- Front plate of an air slide's table: two piston rods drive it, and it carries tooling up to 15 N.
- Heights from the machine base, sideways from the centre plane, depths from the table's front face (mm).
- Table: 50 wide, top at 30. M4 threads 20 out, 24 up; 3 mm dowels 13 out, 26 up, standing 3.5 proud.
- Rod couplings 10 out, 8 up: neck 7.5 across from 0 to 4.7, collar 11 across from 4.7 to 7.7. They need 0.5 sideways freedom and are already in place when the plate comes down from above.
- Tooling: M5 at 14.5 out, 17 up, and on centre, 25 up.
- Urethane pad behind, on centre, 13.5 up: 4 mm stem, barb 4.7 across, starting 1.8 in.
- Push 158 N in all. Nothing above 30. 3,000 a year.

I mill this from 6061-T6 flat bar and anodise it. Nearly all features open to the front, so one set-up cuts them, and the grip is faced off afterwards.

The couplings decide the shape. Each gets a stepped slot, open at the bottom: 8.5 mm wide through the rear 4.5 mm and 12 mm wide in front, with bevelled mouths to find the necks. The collars end at 7.7 mm, so a thickness of 8 hides them.

The rods push 16 mm below the fixing screws: 158 N x 16 mm = 2.5 N m. Across the screw line, with counterbores and tooling hole taken out, that is about 8 MPa.

The dowels locate the plate, so the two M4 screws only clamp. The pad's barb opens behind a 1.6 mm lip, in a 6 mm counterbore. The top stands at 29.5 mm, half a millimetre under the table's, so that it never lifts a tool.

The part in build123d (millimetres):

```python
"""End plate. Its rear face lies on y = 0."""

import math
from build123d import *

WIDTH = 50
HEIGHT = 30
LEAD_IN = 0.3  # chamfer at the mouths of holes and round the front face
CLEAR = {2: 2.4, 4: 4.5}  # clearance holes
DRILL_POINT = 140
BORE_X = 10
BORE_Z = 8
REAM_STOCK, REAM_ROOM = 0.2, 0.5  # a reamed hole is drilled so much smaller and deeper
BEVEL = 1.5  # upper edges of table and end plate
PLATE_T, PLATE_H = 8, 27.5
PLATE_TOP = HEIGHT - 0.5
PLATE_UNDER = PLATE_TOP - PLATE_H
PLATE_HOLES = [(-14.5, HEIGHT - 13), (0, HEIGHT - 5), (14.5, HEIGHT - 13)]  # M5 tooling holes
PLATE_SCREW_X = 20
PLATE_SCREW_Z = 24
PLATE_SINK_D = 8
PLATE_SINK = 4.4
PLATE_DOWEL_X, PLATE_DOWEL_Z = 13, 26  # two ISO 2338 pins, pressed into the table, locate the plate
PLATE_DOWEL_HOLE, PLATE_DOWEL_DEEP = 3.05, 4  # their blind holes in the plate
FORK_W, FORK_RECESS_W, FORK_RECESS, FORK_LEAD = 8.5, 12, 3.5, 0.5  # stepped slots of the floating joints
PAD_Z = 13.5
PAD_SINK_D = 6
STEM_D = 4
STEM_LIP = 1.6
FORWARD = (0, 1, 0)
BACK = (0, -1, 0)


def at(x, y, z, way):
    """A place whose own z points the given way."""
    return Plane((x, y, z), x_dir=(0, 1, 0) if way[0] else (1, 0, 0), z_dir=way).location


def across(y):
    """The cross section at y: sketch x is x, sketch y is z, and it extrudes rearward."""
    return Plane.XZ.offset(-y)


def turned(points):
    """A solid of revolution about z from (diameter, z) points."""
    with BuildPart() as solid:
        with BuildSketch(Plane.XZ):
            with BuildLine():
                Polyline(*[(d / 2, z) for d, z in points], close=True)
            make_face()
        revolve(axis=Axis.Z)
    return solid.part


def point_of(d):
    return d / 2 / math.tan(math.radians(DRILL_POINT / 2))


def hole(*steps, lead=LEAD_IN, pointed=False):
    """The room of a hole below z = 0: (diameter, depth) steps under a chamfered mouth."""
    points, top = [(0, 0)], -lead
    if lead:
        points.append((steps[0][0] + 2 * lead, 0))
    for d, deep in steps:
        points += [(d, top), (d, -deep)]
        top = -deep
    return turned(points + [(0, top - pointed * point_of(steps[-1][0]))])


def dowel_hole(d, deep):
    return hole((d, deep), (d - REAM_STOCK, deep + REAM_ROOM), pointed=True)


with BuildPart() as plate:
    with BuildSketch(across(PLATE_T)) as outline:
        with Locations((0, PLATE_UNDER)):
            Rectangle(WIDTH, PLATE_H, align=(Align.CENTER, Align.MIN))
        chamfer(outline.vertices().group_by(Axis.Y)[-1], BEVEL)
    extrude(amount=PLATE_T)
    chamfer(plate.faces().sort_by(Axis.Y)[-1].edges(), LEAD_IN)
    # Forks of the floating joints, open at the bottom
    for wide, deep in ((FORK_W, PLATE_T), (FORK_RECESS_W, FORK_RECESS)):
        with BuildSketch(across(PLATE_T)):
            with Locations((-BORE_X, 0), (BORE_X, 0)):
                SlotCenterToCenter(2 * BORE_Z, wide, rotation=90)
            with Locations((-BORE_X, PLATE_UNDER), (BORE_X, PLATE_UNDER)):
                Trapezoid(wide + 2 * FORK_LEAD, 2 * FORK_LEAD, 45, align=(Align.CENTER, Align.MIN))
        extrude(amount=deep, mode=Mode.SUBTRACT)
    with Locations(*[at(x, PLATE_T, z, FORWARD) for x, z in PLATE_HOLES]):
        add(hole((5, PLATE_T)), mode=Mode.SUBTRACT)
    with Locations(*[at(s * PLATE_SCREW_X, PLATE_T, PLATE_SCREW_Z, FORWARD) for s in (-1, 1)]):
        add(hole((PLATE_SINK_D, PLATE_SINK), (CLEAR[4], PLATE_T)), mode=Mode.SUBTRACT)
    with Locations(*[at(s * PLATE_DOWEL_X, 0, PLATE_DOWEL_Z, BACK) for s in (-1, 1)]):
        add(dowel_hole(PLATE_DOWEL_HOLE, PLATE_DOWEL_DEEP), mode=Mode.SUBTRACT)
    with Locations(at(0, 0, PAD_Z, BACK)):
        add(hole((STEM_D, PLATE_T)), mode=Mode.SUBTRACT)
    with Locations(at(0, PLATE_T, PAD_Z, FORWARD)):
        add(hole((PAD_SINK_D, PLATE_T - STEM_LIP)), mode=Mode.SUBTRACT)

result = plate.part
```
